The last gear of a servo carries 1.96 N m to the arm and a 157 N pushrod pull 21.3 mm above its underside, the datum. A pinion of 13 teeth, module 0.5, shift +0.4, drives it at 3.08:1 from 13.25 mm away, with teeth at heights of 1.85 to 6.9 mm. On the pinion's axis a wheel 17.3 mm across turns from 6.9 to 9.1 mm. Two 6 x 13 x 3.5 mm ball bearings start at heights 0 and 9.4: the lower stands on a fixed boss, the upper sits in the cover, which ends at 14.5 and seals on the shaft with a 5.9 x 0.6 mm O-ring at 13.35. A sensor coupler, 6 x 3.6 x 2 mm with round ends, lies from 3.8 to 5.8. Arms have the standard 25-tooth, 5.9 mm spline and an M2.5 screw. Fixed blocks, above 6.9 mm and outside a radius of 6.9 mm, must stop it 95 deg each side of neutral. The walls are 10.6 mm from the axis, or 9.5 mm below a height of 0.8. Yearly need: 10,000, for splashed, greased service.

The ratio gives 40 teeth, shifted in by 0.4, and 20.6 mm over the tips. The lower bearing goes up into the gear's underside, with the coupler's slot above it. The stop is a lug 3.2 mm wide and 2.3 mm high on top of the teeth. Two tooth gaps under it never mesh, so I fill them to carry it.

The lug would block a hob, but all these shapes draw along the axis. I therefore press the whole piece from steel powder, then drill and tap it, induction-harden only the teeth so that the thread stays soft, and grind the bearing seats. Sealing the pores and nickel plating keep rust away.

The neighbouring wheel comes within 4.6 mm of the axis, so the hub is 8.4 mm across. The journal is 5.985 mm, larger than the spline, so the upper bearing slips on over it. At the spline's root, 5.3 mm with the M2.5 hole, torsion is 1.96 N m / 27.8 mm³ = 70 MPa.

The part in CadQuery (millimetres):

```python
"""Output gear."""

import math
import cadquery as cq

tooth_module, tooth_count, tooth_shift, backlash, pressure_angle = 0.5, 40, -0.4, 0.04, 20.0
pitch_d = tooth_module * tooth_count
tip_d = round(pitch_d + 2 * tooth_module * (1 + tooth_shift), 2)
root_d = pitch_d - 2 * tooth_module * (1.25 - tooth_shift)
spline_count, spline_d, spline_root_d = 25, 5.9, 5.3  # the standard 25T servo spline
bearing_bore, bearing_d, bearing_w = 6.0, 13.0, 3.5
inner_ring_d, outer_ring_bore = 8.0, 11.0
output_z, upper_bearing_z = 25.2, 34.6  # the undersides of the two bearings, from the bottom of the servo's case; the gear's own underside is z = 0
housing_grip = 0.01
journal_play = 0.015
collar_d, collar_h, teeth_top = 16.0, 1.3, 6.6
hub_d, hub_top, journal_to = 8.4, 9.1, 15.5
journal_from = upper_bearing_z - output_z - 0.05
spline_to, spline_lead, relief_depth = 20.1, 0.4, 3.8
coupler_size, coupler_t, coupler_r = (6.0, 3.6), 2.0, 0.5
stop_lug_w, stop_lug_h, stop_lug_draft = 3.2, 2.3, 6
horn_thread, horn_pitch, horn_thread_depth, horn_drill_depth = 2.5, 0.45, 7.0, 8.0


def revolved(points):
    """A section revolved about z, from (diameter, z) pairs."""
    return cq.Workplane("XZ").polyline([(d / 2, z) for d, z in points]).close().revolve(360, (0, 0), (0, 1))


def flank_angle(d):
    """Half the angle that a tooth takes up on the diameter d."""
    pressure = math.radians(pressure_angle)
    thickness = tooth_module * (math.pi / 2 + 2 * tooth_shift * math.tan(pressure)) - backlash
    roll = math.acos(min(pitch_d * math.cos(pressure) / d, 1))
    return math.degrees(thickness / pitch_d + math.tan(pressure) - pressure - math.tan(roll) + roll)


def polar(d, angle):
    return (d / 2 * math.cos(math.radians(angle)), d / 2 * math.sin(math.radians(angle)))


def spline_corners():
    """The serration of the standard 25T servo spline, with a tooth on +x."""
    pitch = 360 / spline_count
    tooth = [(spline_root_d, -0.4), (spline_d, -0.1), (spline_d, 0.1), (spline_root_d, 0.4)]
    return [polar(d, (k + part) * pitch) for k in range(spline_count) for d, part in tooth]


def output_outline(z):
    """The output gear's teeth. The two gaps beside +x never mesh, and are filled to carry the stop lug."""
    pitch = 360 / tooth_count
    foot_d = root_d + 0.6 * tooth_module
    middle_d = (foot_d + tip_d) / 2
    foot, middle, tip = (flank_angle(d) for d in (foot_d, middle_d, tip_d))
    outline = (
        cq.Workplane("XY", origin=(0, 0, z))
        .moveTo(*polar(tip_d, -pitch - tip))
        .threePointArc(polar(tip_d, 0), polar(tip_d, pitch + tip))
    )
    for k in range(1, tooth_count - 1):
        this, following = k * pitch, (k + 1) * pitch
        if k > 1:
            outline = outline.threePointArc(polar(tip_d, this), polar(tip_d, this + tip))
        outline = (
            outline.threePointArc(polar(middle_d, this + middle), polar(foot_d, this + foot))
            .threePointArc(polar(root_d, this + pitch / 2), polar(foot_d, following - foot))
            .threePointArc(polar(middle_d, following - middle), polar(tip_d, following - tip))
        )
    return outline.close()


def output_blank():
    """The output gear as it is pressed from powder."""
    journal_d, seat_d = bearing_bore - journal_play, bearing_d - housing_grip
    collar = [(0, 0), (collar_d, 0), (collar_d + 0.3, collar_h), (0, collar_h)]
    shaft = [(0, teeth_top), (hub_d + 0.6, teeth_top), (hub_d, teeth_top + 0.25), (hub_d, hub_top), (inner_ring_d, hub_top), (inner_ring_d - 0.1, journal_from), (journal_d, journal_from)]
    shaft += [(journal_d, journal_to), (spline_root_d - 0.2, journal_to + 0.45), (0, journal_to + 0.45)]
    seat = [(0, 0), (bearing_d + 0.6, 0), (seat_d, 0.3), (seat_d, bearing_w), (outer_ring_bore, bearing_w), (outer_ring_bore - 0.1, relief_depth), (0, relief_depth)]
    spline = cq.Workplane("XY", origin=(0, 0, journal_to)).polyline(spline_corners()).close().extrude(spline_to - journal_to)

    # Stop lug, from the hub to the rim
    lug_r = tip_d / 2 - 0.15
    lug_x = math.sqrt(lug_r**2 - (stop_lug_w / 2) ** 2)
    lug = (
        cq.Workplane("XY", origin=(0, 0, teeth_top))
        .moveTo(0, -stop_lug_w / 2)
        .lineTo(lug_x, -stop_lug_w / 2)
        .threePointArc((lug_r, 0), (lug_x, stop_lug_w / 2))
        .lineTo(0, stop_lug_w / 2)
        .close()
        .extrude(stop_lug_h, taper=stop_lug_draft)
    )

    # Seat for the lower bearing, relief for its inner ring, and the coupler's slot
    slot = (
        cq.Workplane("XY", origin=(0, 0, relief_depth))
        .slot2D(*coupler_size)
        .extrude(coupler_t)
        .faces(">Z")
        .edges()
        .fillet(coupler_r)
    )
    return (
        output_outline(collar_h)
        .extrude(teeth_top - collar_h)
        .union(revolved(collar))
        .union(revolved(shaft))
        .union(spline)
        .union(lug)
        .cut(revolved(seat))
        .cut(slot)
    )


def spline_end():
    """The chamfer that leads bearing, seal and horn onto the spline, as (diameter, z) pairs."""
    return [(spline_d, spline_to - spline_lead), (spline_d - 2 * spline_lead, spline_to)]


def make_output_gear():
    """Gear, stop lug, journal and spline in one; the lug lies on +x."""
    (d, z), end = spline_end()
    return (
        output_blank()
        .cut(revolved([(d + 0.2, z - 0.1), (d + 0.2, spline_to), end]))
        .faces(">Z")
        .workplane(origin=(0, 0, 0))
        .hole(horn_thread, horn_thread_depth)
        .faces(">Z")
        .workplane(origin=(0, 0, 0))
        .hole(horn_thread - horn_pitch, horn_drill_depth)
    )


result = make_output_gear()
```
